The lower case of a two-part cabinet is open at the rear until this panel closes it and keeps it square. Measure from the middle of the panel's lower edge.

- Rear posts: rebates 3 mm deep and 20 mm wide, with their outer shoulders 1,210 mm apart.
- Height: from the underside of the cupboard floor, at 0, to the underside of the top, at 749 mm. The rear feet are already on, with their tops at 0 under the panel's lower corners.
- Members to fix to: floor at 0 to 22 mm, middle rail at 522 to 544 mm, upper rail at 689 to 749 mm, its lowest 8 mm rebated 4.5 mm deep, clear of the panel.
- Upper rail: threaded inserts for M6 bolts, 450 mm each side and 729 mm up. The bolts pass through the panel and hold the plates that join the upper case.
- The panel must not stand behind the posts' rear plane.
- It faces a wall in a heated room.
- 400 a year.

The panel works as a thin skin: fixed round its edge and to the rails, it stops the case from leaning sideways. Plywood is strong in that direction and hardly moves with damp, so it can be fixed all round.

A thickness of 3 mm fills the rebate exactly and ends flush with the posts. The width is 1,209 mm, 0.5 mm short of each shoulder, so that it drops in between them without trimming. It then laps each post by 19.5 mm, enough for a row of fixings. The height is 748 mm, 1 mm less than the space between the feet and the top. The full 749 mm would leave no play there, and a panel cut slightly over size would not go in. The 1 mm is taken off the upper edge: the panel stands on the feet, the holes are 729 mm up, and only the topmost 1 mm of the upper rail stays uncovered.

Two 7 mm holes let the M6 bolts through with 0.5 mm of play all round. They are 19 mm below the upper edge, where the panel is clamped between plate and rail. Nothing else is needed, so the panel is cut and drilled from stock sheet.

The part in OpenSCAD (millimetres):

```openscad
// Base back. The origin lies in its rear face, midway across and 374.5 mm above the lower edge.
// end: -1 (bottom) or 1 (top), where the fixing plates are bolted on.

$fn = 96;

WIDTH = 1220;
FOOT_Z = 106;
TOP_Z = 855;
BACK_T = 3;
SIDE_T = 25;
BACK_LAP = 20;
INNER = WIDTH - 2 * SIDE_T;
BASE_H = TOP_Z - FOOT_Z;
BACK_W = INNER + 2 * BACK_LAP - 1;
BACK_PLAY = 1;  // in height, all of it at the upper edge
PLATE_X = [-450, 450];
BOLT_IN = 20;
BOLT_HOLE = 7;

h = BASE_H;  // from the feet to the top
end = 1;

module back() {
    rotate([90, 0, 0])
        linear_extrude(BACK_T)
            difference() {
                translate([0, -BACK_PLAY / 2])
                    square([BACK_W, h - BACK_PLAY], center = true);
                for (x = PLATE_X)
                    translate([x, end * (h / 2 - BOLT_IN)])
                        circle(d = BOLT_HOLE);
            }
}

back();
```
